Please design the outer skin of a benchtop oven's cabinet: its top and both sides. It goes over a welded frame 708 mm wide and 414 mm deep, whose top lies 499 mm above the floor's underside. Rear panels up to 1 mm thick lie on the back of that frame, and the skin should cover their edges.

On the left, a removable panel 363 × 448 × 1 mm must sit flush in the skin with 2 mm of air all round. It starts 26 mm behind the frame's front and 26 mm above the floor's underside. Frame flanges 42 mm deep back its front and rear edges.

The door, swung right round, meets the front right-hand edge. A push of 30 N on its handle, 517 mm from the hinge axis, becomes 30 × 517 / 53 = 293 N there, along the full height. The skin stands in laboratory air and is wiped clean. We build 1,000 ovens a year.

One blank folded twice makes the top and both sides, so there is no joint along the upper edges. It is laser cut from 1 mm steel DC01, spot-welded to the frame and powder coated with it.

Outside it measures 710 × 500 mm, which leaves 708 mm between the sides for the frame. At 415 mm deep it runs 1 mm past the frame and covers the edges of the rear panels.

The opening on the left is 367 × 452 mm: the panel plus 2 mm on every side. It leaves a rim of 24 mm all round, so the side stays one closed piece that can be welded to the flanges behind it.

The door's 293 N spreads along 500 mm of edge, about 0.6 N/mm, with the frame's flange close behind. The skin therefore needs no return fold at the front.

The model, in build123d:

```python
"""Shell. The origin is the middle of the top's outer face, z up; the frame's front lies at y = -207.5, the floor's underside at z = -500."""

from build123d import *

WIDTH, DEPTH, HEIGHT = 710, 415, 500
SKIN_T = 1
PANEL_W, PANEL_H, PANEL_GAP = 363, 448, 2
UP = (0, 0, 1)
LEFT = (-1, 0, 0)
RIGHT = (1, 0, 0)
FRONT = (0, -1, 0)
BACK = (0, 1, 0)
CUT = Mode.SUBTRACT


def at(x, y, z, toward=UP, across=None):
    """A place whose z points toward; on a wall its x lies to the right of someone who faces it, and its y upward."""
    return Location(Plane((x, y, z), across or {BACK: LEFT, LEFT: FRONT, RIGHT: BACK}.get(toward, RIGHT), toward))


def folded(points, t, r=None):
    """The section of a sheet folded along these corners of its middle plane; inside radius r, or one thickness."""
    with BuildSketch() as section:
        with BuildLine():
            FilletPolyline(*points, radius=(r or t) + t / 2)
        trace(line_width=t)
    return section.sketch


def channel(width, depth, t, lip=0):
    """A U with its back on the x axis and its legs toward -y, turned inward by lip."""
    x, y = (width - t) / 2, -t / 2
    leg = [(x, y), (x, t / 2 - depth), (width / 2 - lip, t / 2 - depth)] if lip else [(x, y), (x, -depth)]
    return folded([(-u, v) for u, v in reversed(leg)] + leg, t)


with BuildPart() as shell:
    extrude(Plane.XZ * channel(WIDTH, HEIGHT, SKIN_T), DEPTH / 2, both=True)
    with BuildSketch(Plane(at(-WIDTH / 2, 0, -HEIGHT / 2, LEFT))):
        RectangleRounded(PANEL_W + 2 * PANEL_GAP, PANEL_H + 2 * PANEL_GAP, 1)
    extrude(amount=-SKIN_T, mode=CUT)

result = shell.part
```
